Inside a mains-powered instrument, a wall must separate the mains bay on the left from the circuit boards on the right. In mm, x counts from the case's middle, y from the front panel's face, z from the underside; the floor's top is at z 1.2.

- Face toward the boards: x -151. A heat sink begins at x -146.
- Space: y 3 to 378, z up to 129.5. On the floor it ends at y 364, where the rear panel's flange begins; this reaches up to z 2.4.
- A power supply on its own sheet carrier (y 28 to 266) lies against the left face. It must lift straight up for service. Its four screw heads, 8 across and 3.1 high, point right at y 62.5 and 212.5, z 42 and 92. The carrier is screwed through the wall at y 258, z 112. Its foot stands on the wall's foot, and two M3 screws reach it from below, through the floor and the wall's foot, at x -162.2, y 55 and 225.
- The floor has holes for the wall's own M3 screws, also from below, at x -161, y 22 and 345.
- Fuse block on the left: M3 at y 320, z 89.3 and 114.7; its base is hollow under the screws, 5 across and 1.5 deep. Air baffle on the right: M3 at y 308.8, z 76.
- Low-voltage leads cross at y 284, z 66, in a grommet for a 16 mm hole.
- Mains leads are tied down before the wall goes into the case.
- Some air must pass at the rear.

Quantity: 3,000 a year.

The supply has to rise past the wall with its screw heads pointing through it, so the wall needs a window that is open at the top. It runs from y 40 to 250 above a 20 mm sill; the carrier closes it when fitted.

I use 1.2 mm galvanised sheet, punched and bent. It is hidden, so it needs no paint. Drawn and tapped M3 collars take the fuse block, the baffle and the floor screws.

The foot turns left by 16 mm and widens to a 54 mm tray between y 75 and 275. Three straps lanced out of the tray hold the cable ties, so the mains leads are fixed on the bench and go in with the wall. Behind the window the wall rises to 129 mm and its top is turned over by 12 mm to stiffen it; the posts beside the window stop at 124. Twelve slots of 3 x 29 near the rear let the air through.

CAD program (CadQuery, mm):

```python
"""Partition."""

import math

import cadquery as cq

UP = (0, 0, 1)
DOWN = (0, 0, -1)
LEFT = (-1, 0, 0)
SIDES = (-1, 1)
SHEET = 1.2  # chassis, cover, rear panel and inner walls
BEND = 1  # inside radius
SHEET_R = SHEET + BEND  # outside radii
FLANGE = 16  # screwed flanges
FLANGE_HOLE = 10  # from the outside of the bend
STIFFENER = 12  # plain flanges
COLLAR_H = {3: 1.1, 4: 1.3}  # drawn and tapped collars, by thread
CLEAR_ACROSS_BEND = 4  # M3
BRIDGE_L, BRIDGE_W, BRIDGE_H = 18, 4, 3  # for cable ties
VENT_W = 3
VENT_H = 29
VENT_PITCH = 7
PANEL_FLANGE = 25
SINK_L = 100
SINK_Y = 200  # front end
PARTITION_X = -151  # its face toward the boards
INNER_H = 129
PARTITION_Y = (10, 377)
PARTITION_SCREW_Y = (22, 345)
PARTITION_WINDOW_Y, PARTITION_SILL, PARTITION_POST_H = (40, 250), 20, 124  # open at the top: the heads of the supply's screws rise through it
CARRIER_X = PARTITION_X - SHEET  # the supply's carrier laps the window
CARRIER_Y = (PANEL_FLANGE + 3, 266)  # it lifts straight out, behind the panel's top flange
CARRIER_SCREW_Y, CARRIER_LAP_SCREW = (55, 225), (258, 112)
PARTITION_VENT, PARTITION_VENT_PITCH, PARTITION_VENTS = (345, 46), 34, (6, 2)
TRAY_W, TRAY_Y = 54, (75, 275)  # the foot runs out into a tray, to which the mains leads are tied on the bench
FUSE_PITCH = 12.7
FUSE_BLOCK_Y, FUSE_BLOCK_Z = 320, 102  # just under the cover
DC_GROMMET_Y, DC_GROMMET_Z = 284, 66
LARGE_GROMMET = {"sheet": 1.5, "hole": 16, "bore": 12, "outside": 21, "lip": 2}
MAINS_TIE_X, MAINS_TIE_Y = -195, (95, 170, 245)
BAFFLE_Y = SINK_Y + SINK_L  # its rear face
BAFFLE_TAB_Z = 76  # below the fuse block


def fold(corner, out, way, leg, length, t=SHEET, r=BEND):
    """A square bend and its flange. corner: the middle of the outside corner; out: along the sheet toward it; way: along the flange."""
    outside = r + t
    s = math.sqrt(0.5)
    normal = cq.Vector(*out).cross(cq.Vector(*way))
    return (
        cq.Workplane(cq.Plane(corner, out, normal))
        .moveTo(-outside, 0)
        .threePointArc((-outside + outside * s, outside - outside * s), (0, outside))
        .lineTo(0, leg)
        .lineTo(-t, leg)
        .lineTo(-t, outside)
        .threePointArc((-outside + r * s, outside - r * s), (-outside, t))
        .close()
        .extrude(length / 2, both=True)
    )


def tapped_collars(body, face, points, way, thread):
    """Holes drawn through the sheet from points on its other face, and tapped. way: 1 along the face's normal, -1 against it."""
    height = way * (SHEET + COLLAR_H[thread])
    collars = face.pushPoints(points).circle((thread + SHEET) / 2).extrude(height)
    holes = face.pushPoints(points).circle(thread / 2).extrude(height)
    return body.union(collars).cut(holes)


def tie_bridge(body, point):
    """A strap lanced out of the sheet's face at point."""
    crest = [(-BRIDGE_L / 2, 0), (BRIDGE_H - BRIDGE_L / 2, BRIDGE_H), (BRIDGE_L / 2 - BRIDGE_H, BRIDGE_H), (BRIDGE_L / 2, 0)]
    hump = cq.Workplane("YZ", origin=point).polyline(crest).close().extrude(BRIDGE_W / 2, both=True)
    return body.union(hump).cut(hump.translate((0, 0, -SHEET)))


PARTITION_SCREWS = [(PARTITION_X - FLANGE_HOLE, y) for y in PARTITION_SCREW_Y]
CARRIER_SCREWS = [(CARRIER_X - FLANGE_HOLE, y) for y in CARRIER_SCREW_Y]
BAFFLE_TAB_Y = BAFFLE_Y - SHEET + FLANGE_HOLE
FUSE_BLOCK_SCREWS = [(FUSE_BLOCK_Y, FUSE_BLOCK_Z + side * FUSE_PITCH) for side in SIDES]
PARTITION_COLLARS = [(BAFFLE_TAB_Y, BAFFLE_TAB_Z), *FUSE_BLOCK_SCREWS]

middle, length = sum(PARTITION_Y) / 2, PARTITION_Y[1] - PARTITION_Y[0]
top = (CARRIER_Y[1] + 2, PARTITION_Y[1])
wall = cq.Workplane("YZ", origin=(PARTITION_X, 0, 0))
foot = cq.Workplane("XY", origin=(0, 0, SHEET))

outline = [
    (PARTITION_Y[0], SHEET + SHEET_R),
    (PARTITION_Y[1], SHEET + SHEET_R),
    (PARTITION_Y[1], INNER_H - SHEET_R),
    (top[0], INNER_H - SHEET_R),
    (top[0], PARTITION_POST_H),
    (PARTITION_WINDOW_Y[1], PARTITION_POST_H),
    (PARTITION_WINDOW_Y[1], PARTITION_SILL),
    (PARTITION_WINDOW_Y[0], PARTITION_SILL),
    (PARTITION_WINDOW_Y[0], PARTITION_POST_H),
    (PARTITION_Y[0], PARTITION_POST_H),
]
partition = (
    wall.polyline(outline)
    .close()
    .pushPoints([(DC_GROMMET_Y, DC_GROMMET_Z)])
    .circle(LARGE_GROMMET["hole"] / 2)
    .center(*PARTITION_VENT)
    .rarray(VENT_PITCH, PARTITION_VENT_PITCH, *PARTITION_VENTS)
    .rect(VENT_W, VENT_H)
    .extrude(-SHEET)
)
partition = partition.union(fold((PARTITION_X, middle - FLANGE / 2, SHEET), DOWN, LEFT, FLANGE, length - FLANGE))
tray = (
    foot.moveTo(PARTITION_X - TRAY_W, TRAY_Y[0])
    .rect(TRAY_W - FLANGE, TRAY_Y[1] - TRAY_Y[0], centered=False)
    .extrude(SHEET)
)
partition = partition.union(tray)
for y in MAINS_TIE_Y:
    partition = tie_bridge(partition, (MAINS_TIE_X, y, 2 * SHEET))
partition = partition.union(fold((PARTITION_X, sum(top) / 2, INNER_H), UP, LEFT, STIFFENER, top[1] - top[0]))
partition = partition.cut(foot.pushPoints(CARRIER_SCREWS).circle(CLEAR_ACROSS_BEND / 2).extrude(SHEET))
partition = partition.cut(wall.pushPoints([CARRIER_LAP_SCREW]).circle(CLEAR_ACROSS_BEND / 2).extrude(-SHEET))
partition = tapped_collars(partition, foot, PARTITION_SCREWS, 1, 3)
partition = tapped_collars(partition, wall, PARTITION_COLLARS, -1, 3)

result = partition
```
